Right-handed propeller wanted for a board thruster, 1,000 a year. The motor turns it directly at about 4,500 rpm, with 3.7 N m continuous and 5 N m peak. We want over 200 N at 3 m/s; design the blades for 360 N.

From the hub's front face: the shaft is 9.95 mm in diameter, and a washer of 16 mm outside bears on the rear face at 36. The front face seats on a 28 mm flange. From that flange a slotted collar, 15 mm in diameter, reaches 6 mm into the hub. A loose 4 x 24 mm cross pin at 4 mm brings the torque, and nothing else keeps it from sliding out.

The propeller is fitted from behind through a guard whose opening is 115 mm. It runs in salt water with sand, and owners must be able to replace it cheaply.

The guard's opening sets the diameter: 112 mm passes with 1.5 mm to spare all round. A pitch of 100 mm at 4,500 rpm would advance 7.5 m/s without slip, which leaves enough slip at 3 m/s to make thrust.

A cheap spare in salt water suggests a moulding, in PA6-GF30. It has three blades, raked 20 mm aft at the tips. At 360 N each carries 120 N, so they thicken from 1.3 mm at the tip to 7.3 mm near the hub, measured along the axis.

The hub is 30 mm at its widest and is cored from behind between six ribs, so that it cools without thick lumps. In front, a round recess takes the collar and a closed slot takes the pin, with 2.2 mm of hub beyond its ends to keep it in. The pin bears from radius 7.75 to 12. Peak torque puts 253 N on each side, or 15 MPa averaged over the pin's width.

The model, in CadQuery:

```python
"""Propeller."""

from math import atan2, cos, degrees, radians, sin
import cadquery as cq

DRAFT = 0.75
PROP_HUB_D = 30
PROP_HUB_L = 36
BLADES = 3
BLADE_MID = 21.5
PROP_D, PROP_PITCH, RAKE = 112, 100, 20  # the largest that goes in through the outlet
BLADE_ROWS = (  # radius, angles of leading and trailing edge, thickness along the axis in the middle and at the edges; the first three blend into the hub
    (13, -52, 46, 9.6, 3), (15, -52, 46, 8.8, 2.6), (17, -51, 45, 7.3, 1.2), (21, -49, 42, 6.2, 1), (28, -44, 37, 5.1, 1), (36, -36, 34, 4.2, 1),
    (44, -24, 34, 3.1, 1), (50, -9, 36, 2.2, 1), (54, 7, 37, 1.6, 1), (PROP_D / 2, 20, 36, 1.3, 1))
BLADE_SPAN, PROP_END_D = (-53, 47), 29  # angles that a blade covers; the hub is drafted to each end
PROP_BORE, PROP_WALL, PROP_RIB, PROP_WEB = 10, 2.8, 2.4, (6.5, 9.5)
PIN_D = 4
PIN_L = 24
PIN_PLAY = 0.3
TRACK_D = 14.9


def polar(radius, angle):
    return radius * cos(radians(angle)), radius * sin(radians(angle))


def blade_height(radius, angle):
    """The blade's mean surface: a helix of constant pitch, raked aft toward the tip."""
    span = max(radius - PROP_HUB_D / 2, 0) / ((PROP_D - PROP_HUB_D) / 2)
    return BLADE_MID + PROP_PITCH * angle / 360 + RAKE * span**1.5


def blade_section(radius, leading, trailing, thickness, edge):
    """A section round the axis from the leading to the trailing edge; the first and the last stand flat on their chords."""
    start, end, steps = cq.Vector(*polar(radius, leading)), cq.Vector(*polar(radius, trailing)), 10
    flat, back, face = radius in (BLADE_ROWS[0][0], BLADE_ROWS[-1][0]), [], []
    for k in range(steps + 1):
        u = k / steps
        p = start + (end - start) * u if flat else cq.Vector(*polar(radius, leading + (trailing - leading) * u))
        middle = blade_height(p.Length, degrees(atan2(p.y, p.x)))
        half = (edge + (thickness - edge) * (1 - abs(2 * u - 1) ** 3)) / 2
        back.append(cq.Vector(p.x, p.y, middle - half))
        face.append(cq.Vector(p.x, p.y, middle + half))
    even = list(range(steps + 1))
    return cq.Wire.assembleEdges([
        cq.Edge.makeSpline(back, parameters=even), cq.Edge.makeLine(back[-1], face[-1]),
        cq.Edge.makeSpline(face[::-1], parameters=even), cq.Edge.makeLine(face[0], back[0])])


def parting_height(radius, angle):
    """The propeller's widest line: along each blade's mean surface, then back to the next leading edge."""
    (first, last), sector = BLADE_SPAN, 360 / BLADES
    angle = (angle - first) % sector + first
    if angle > last:
        angle = last + (first - last) * (angle - last) / (first + sector - last)
    return blade_height(radius, angle)


PARTING_ANGLES = [k * 360 / BLADES + a for k in range(BLADES) for a in BLADE_SPAN] + [360 + BLADE_SPAN[0]]


def hub_ring(d, z=None):
    """A ring round the hub, at z or on the widest line."""
    runs = [[start + (end - start) * k / 8 for k in range(9)] for start, end in zip(PARTING_ANGLES, PARTING_ANGLES[1:])]
    return cq.Wire.assembleEdges([
        cq.Edge.makeSpline(
            [cq.Vector(*polar(d / 2, a), parting_height(d / 2, a) if z is None else z) for a in run],
            parameters=list(range(9)))
        for run in runs])


blade = cq.Solid.makeLoft([blade_section(*row) for row in BLADE_ROWS])
blades = [blade.rotate(cq.Vector(0, 0, 0), cq.Vector(0, 0, 1), k * 360 / BLADES) for k in range(BLADES)]
hub = cq.Solid.makeLoft([hub_ring(PROP_END_D, 0), hub_ring(PROP_HUB_D), hub_ring(PROP_END_D, PROP_HUB_L)], True)

# cored from behind between six ribs, two under each blade
pockets = (
    cq.Sketch()
    .circle(PROP_END_D / 2 - PROP_WALL)
    .circle(PROP_BORE / 2 + PROP_WALL, mode="s")
    .parray(0, 90, 360, BLADES)
    .rect(PROP_HUB_D, PROP_RIB, mode="s")
    .reset()
    .clean()
)
rear_core = (
    cq.Workplane("XY", origin=(0, 0, PROP_HUB_L))
    .placeSketch(pockets)
    .extrude(PROP_WEB[1] - PROP_HUB_L, taper=DRAFT)
)

# cored from the front for the slotted collar, but for four lugs that take the cross pin
collar = (
    cq.Sketch()
    .circle(PROP_END_D / 2 - PROP_WALL)
    .rect(PROP_HUB_D, PIN_D + 2 * PROP_WALL, mode="s")
    .circle(TRACK_D / 2 + PIN_PLAY)
    .rect(PIN_L + 2 * PIN_PLAY, PIN_D + PIN_PLAY)
    .clean()
)
front_core = cq.Workplane("XY").placeSketch(collar).extrude(PROP_WEB[0], taper=DRAFT)

propeller = (
    cq.Workplane(obj=hub)
    .union(cq.Workplane("XY").newObject(blades))
    .cut(rear_core)
    .cut(front_core)
    .cut(cq.Workplane("XY").circle(PROP_BORE / 2).extrude(PROP_HUB_L))
)

result = propeller
```
